Needed: the middle segment of a toy robot finger, where all its links meet. 300 a year.

Datum: X forward from the finger's knuckle, Y from its middle, Z up from its underside; finger straight. Pins are 2 mm and must stay in.
- Rear joint (14, 6.4): sits between faces at Y ±3.3, bends 70°. Its straight stop is a 45° ledge on the line X + Z = 18.6, with room of 4 mm radius about the joint.
- Front joint (30.8, 4.6), pin 10 long: carries a tip 6.4 wide that bends 48°. The tip's stop face lies on X + Z = 30.4.
- The tip carries a loose pin, 6 long, at (28.4, 7.6), to be kept in throughout its swing.
- Two pull rods at (20.3, 2.1), eyes Y ±3.0 to ±4.5, pins 4 long.
- Two side links at (25.5, 2.2), eyes Y ±6.5 to ±8.1, one pin 17.8 long.
- A link 1.8 thick passes through the middle plane.
- Neighbouring fingers: 20.7 pitch.
- Loads: 22 N per side link, 66 N if the finger jams in a hard tug; 10 N upward at X 46.

Width decides this piece. The side links run outside the cheeks, and the next finger is close. I put a hook 1.2 mm thick outside each link, which makes 19.0 mm overall and leaves 1.7 mm between fingers. The long pin is then held on both sides of each link. It ends in a blind seat in one hook and behind a melted cap in the other.

The nose is 6.2 mm wide. Behind it a beak lands on the rear ledge, and a ledge at the front takes the tip's stop, so a push on a straight finger does not go into the rods. The front cheeks are 2.4 mm thick. Raised lands inside them cover the tip's loose pin as it swings.

Each rod's eye lies in a 1.9 mm recess, with an ear outside it to carry the pin's outer end. A 2.2 mm slot lets the centre link through.

I print it solid in PLA, underside down, with support under the nose. Four collars are melted over the pins at assembly.

The part in CadQuery (millimetres):

```python
"""Middle segment."""

import math
import cadquery as cq

GAP = 0.3  # between pieces that pass each other
SIDE_GAP = 0.2  # beside an eye in its fork
SEAT_GAP = 0.1  # the long pin's play from end to end
LEAD = 0.3
RUN_HOLE = 2.05  # drilled; every pin slides in by hand, and lies captive between two closed ends
PRINT_HOLE, PRINT_ROOF = 2.3, 0.15  # the far hook's blind seat stays as printed, with room for its roof to sag
SHOULDER_HOLE = 1.2
DRILL_POINT = 0.3  # length of a drill's point over its diameter
JOINT_PIN_L = 10
LONG_PIN_L = 17.8  # a DIN 5402 needle roller, which reaches through both side links into the hooks
END_GAP = 0.15  # at each end of a pin
STAKE_WAY = 3.8  # room for the hot tip
MID_JOINT = (14, 6.4)  # first to middle segment
TIP_JOINT = (30.8, 4.6)  # middle to tip segment
LINK_FRONT = (25.5, 2.2)
ROD_FRONT = (20.3, 2.1)
TOP = 10
CHEEK_Y, CHEEK_EDGE = (3.9, 6.3), 0.9
BLIND_Y, CAP_Y = JOINT_PIN_L / 2, JOINT_PIN_L / 2 + END_GAP  # a joint pin lies between a blind end and a staked cap
HUB_R = 2.3  # hubs inside the cheeks centre the next segment
LAND_AT, LAND_R = (29.9, 7.5), 1.9  # lands inside the middle segment's cheeks close both ends of the tip's link pin
CENTRE_T = 1.8
SLOT_Y = CENTRE_T / 2 + SIDE_GAP
RIB_W, RIB_H = 4.6, 1.1
MID_Y, MID_NOSE_R, MID_CEILING = 3.1, 2.5, 8.6
MID_RAMP, MID_SHOULDER, MID_FRONT, MID_WEB = 16.2, 22.2, 23.7, 24.3
MID_CHEEK_X = (21.5, 35.3)
MOUTH_X, MOUTH_L, MOUTH_W = 15.1, 5, 3.4
TIP_Y = 3.2
MID_BEAK = (10.6, 8)
TIP_BEAK, TIP_LEDGE_X = (24.4, 6), 25.7  # the tip's beak lands on a 45 degree ledge of the middle segment
BEAK_H = 0.6  # height of a beak's blunt end
ROD_EYE_Y = (3, 4.5)
ROD_H = 2.6
ROD_NECK_R = 2
EAR_Y = ROD_EYE_Y[1] + SIDE_GAP  # an ear behind the side link carries the rod pin's outer end
ROD_PIN_Y = (1.7, 5.7)  # the shoulder in the wall and the staked cap in the ear, which keep that pin off both links
HOOK_Y, HOOK_H, HOOK_TAIL, HOOK_BAR = (8.3, 9.5), 4.2, 2, (2.5, 4.3)
HOOK_PIN_Y = (LONG_PIN_L + SEAT_GAP) / 2  # the long pin ends in a blind seat in the far hook and behind a staked cap in the near one
MIDDLE_PINS = [(TIP_JOINT, -CAP_Y, BLIND_Y),
               (LINK_FRONT, -HOOK_PIN_Y, CHEEK_Y[1]),  # one pin carries both side links, from hook to hook
               *[(ROD_FRONT, s * ROD_PIN_Y[1], s * ROD_PIN_Y[0]) for s in (1, -1)]]


def side(y, at=(0, 0)):
    """The plane of a side view (X, Z) at y."""
    return cq.Workplane("XZ", origin=(at[0], y, at[1]))


def prism(y0, y1, *corners):
    """A closed outline from y0 to y1, counter-clockwise through points (x, z) and round circles (x, z, r)."""
    spots = [(complex(*c[:2]), c[2] if len(c) > 2 else 0) for c in corners]
    ahead = spots[1:] + spots[:1]
    turn = lambda angle: complex(math.cos(angle), math.sin(angle))
    normals = [(q - p) / abs(q - p) * turn(-math.acos((r - s) / abs(q - p))) for (p, r), (q, s) in zip(spots, ahead)]
    uv = lambda c: (c.real, c.imag)
    outline = side(y0).moveTo(*uv(spots[0][0] + spots[0][1] * normals[-1]))
    for (p, r), (q, s), before, n in zip(spots, ahead, normals[-1:] + normals, normals):
        if r:
            ratio = n / before
            sweep_by = math.atan2(ratio.imag, ratio.real) % math.tau
            outline = outline.threePointArc(uv(p + r * before * turn(sweep_by / 2)), uv(p + r * n))
        outline = outline.lineTo(*uv(q + s * n))
    return outline.close().extrude(y0 - y1)


def shaft(at, y0, y1, d):
    """A plain cylinder along Y."""
    return cq.Solid.makeCylinder(d / 2, abs(y1 - y0), cq.Vector(at[0], y0, at[1]), cq.Vector(0, math.copysign(1, y1 - y0), 0))


def cone(at, y, r0, r1, length):
    """A cone along Y from y, towards +Y or, with a negative length, -Y."""
    return cq.Solid.makeCone(r0, r1, abs(length), cq.Vector(at[0], y, at[1]), cq.Vector(0, math.copysign(1, length), 0))


def blind_bore(at, y0, y1, d):
    """A pivot hole along Y from y0, which ends in the drill's point."""
    point = cone(at, y1, d / 2, 0, math.copysign(DRILL_POINT * d, y1 - y0))
    return cq.Workplane(obj=shaft(at, y0, y1, d)).union(point)


def printed_bore(at, y0, y1):
    """A pivot hole along Y that stays as printed: 45 degree shoulders carry a flat roof."""
    r, roof = PRINT_HOLE / 2, PRINT_HOLE / 2 + PRINT_ROOF
    shoulder, flat = r / math.sqrt(2), r * math.sqrt(2) - roof
    return (
        side(y0, at)
        .moveTo(-shoulder, shoulder)
        .threePointArc((0, -r), (shoulder, shoulder))
        .lineTo(flat, roof)
        .lineTo(-flat, roof)
        .close()
        .extrude(y0 - y1)
    )


def plate(profile, y0, y1, edge):
    """A side profile from y0 to y1, with the rim of its outer face rounded."""
    return prism(y0, y1, *profile).faces(">Y").edges().fillet(edge)


def rib(x0, x1, z, width=RIB_W, height=RIB_H):
    """The half-round rib on a segment's back."""
    return (
        cq.Workplane("YZ", origin=(x0, 0, 0))
        .moveTo(-width / 2, z)
        .threePointArc((0, z + height), (width / 2, z))
        .close()
        .extrude(x1 - x0)
    )


def on_slope(beak, x):
    """The point at x on the 45 degree face on which a beak lands."""
    return x, beak[1] + beak[0] - x


def hook():
    """The hook outside a middle segment's cheek, which closes over the side link's front eye."""
    rear, (bar, front) = LINK_FRONT[0] - HOOK_TAIL, (LINK_FRONT[0] + x for x in HOOK_BAR)
    nose = [(front, 0), (front - 0.5, HOOK_H - 0.5, 0.5)]
    return (
        plate([(rear + 1, 1, 1), *nose, (rear + 1, HOOK_H - 1, 1)], *HOOK_Y, LEAD)
        .union(prism(CHEEK_Y[0], HOOK_Y[0], (bar, 0), *nose, (bar, HOOK_H)))
    )


(rear, front), eye_r, ledge = MID_CHEEK_X, ROD_FRONT[1], on_slope(TIP_BEAK, TIP_LEDGE_X)
step = [(MID_WEB, 0), (MID_WEB, ledge[1] - (ledge[0] - MID_WEB)), ledge, on_slope(TIP_BEAK, MID_FRONT), (MID_FRONT, TOP)]
hub_y, wall_y = TIP_Y + SIDE_GAP, ROD_EYE_Y[0] - SIDE_GAP

part = (
    prism(0, MID_Y, (*MID_JOINT, MID_NOSE_R), (ROD_FRONT[0] - 2.6, ROD_H + 0.6), (*ROD_FRONT, eye_r), *step, (MID_RAMP, TOP))
    .union(prism(0, MID_Y, MID_BEAK, on_slope(MID_BEAK, MID_JOINT[0] - 2), (MID_JOINT[0], MID_BEAK[1] + BEAK_H), (MID_BEAK[0] + 0.4, MID_BEAK[1] + BEAK_H)))
    .union(prism(MID_Y, CHEEK_Y[0], (MID_SHOULDER, 0), *step, (MID_SHOULDER, TOP)))
    .union(plate([(MID_SHOULDER, 0), (front - TOP / 2, TOP / 2, TOP / 2), (rear + 2.5, TOP - 2.5, 2.5)], *CHEEK_Y, CHEEK_EDGE))
    .union(hook())
)
for at, r in ((TIP_JOINT, HUB_R), (LAND_AT, LAND_R)):
    part = part.union(cone(at, hub_y, r, r + CHEEK_Y[0] - hub_y, CHEEK_Y[0] - hub_y))

# room for the rod's eye and its neck
room = (
    cq.Sketch()
    .circle(eye_r + GAP)
    .polygon([(0, 0), (0, -eye_r), (eye_r + 0.6, -eye_r), (eye_r + GAP, 0), (0, 0)])
    .polygon([(0, 0), (0, eye_r), (-2 * eye_r, ROD_NECK_R / 2), (-2 * eye_r, 0), (0, 0)])
    .clean()
)
part = (
    part.cut(side(wall_y, ROD_FRONT).placeSketch(room).extrude(wall_y - EAR_Y))
    .union(prism(EAR_Y, CHEEK_Y[1], (*ROD_FRONT, eye_r), (MID_FRONT, 0), (MID_FRONT, 2 * eye_r)))
    .cut(prism(0, SLOT_Y, (0, 0), (TIP_LEDGE_X, 0), (TIP_LEDGE_X, MID_CEILING), (MID_RAMP, MID_CEILING), (MID_JOINT[0], MID_JOINT[1] - 0.4), (0, MID_JOINT[1] - 0.4)))
    .cut(shaft(ROD_FRONT, wall_y, 0, SHOULDER_HOLE))
)
part = part.union(part.mirror("XZ"))

# the rib, cut on the slant at its rear, and the oval mouth there
part = (
    part.union(rib(MID_RAMP, MID_FRONT - 0.4, TOP))
    .cut(prism(-RIB_W, RIB_W, (MID_RAMP, TOP), (MID_RAMP + 3.6, TOP + 2), (MID_RAMP, TOP + 2)))
    .cut(cq.Workplane("XY", origin=(MOUTH_X, 0, MID_JOINT[1] - 1.2)).ellipse(MOUTH_L / 2, MOUTH_W / 2).extrude(TOP))
)

# pivot holes, the first one with a lead-in
part = (
    part.cut(shaft(MID_JOINT, -MID_Y, MID_Y, RUN_HOLE))
    .cut(cone(MID_JOINT, -MID_Y, RUN_HOLE / 2 + LEAD, RUN_HOLE / 2, LEAD))
    .cut(printed_bore(LINK_FRONT, HOOK_Y[0], HOOK_PIN_Y))
    .cut(shaft(TIP_JOINT, -CHEEK_Y[1], -CHEEK_Y[1] - HOOK_Y[1], STAKE_WAY))
)
for at, cap, end in MIDDLE_PINS:
    part = part.cut(blind_bore(at, cap, end, RUN_HOLE))

result = part
```
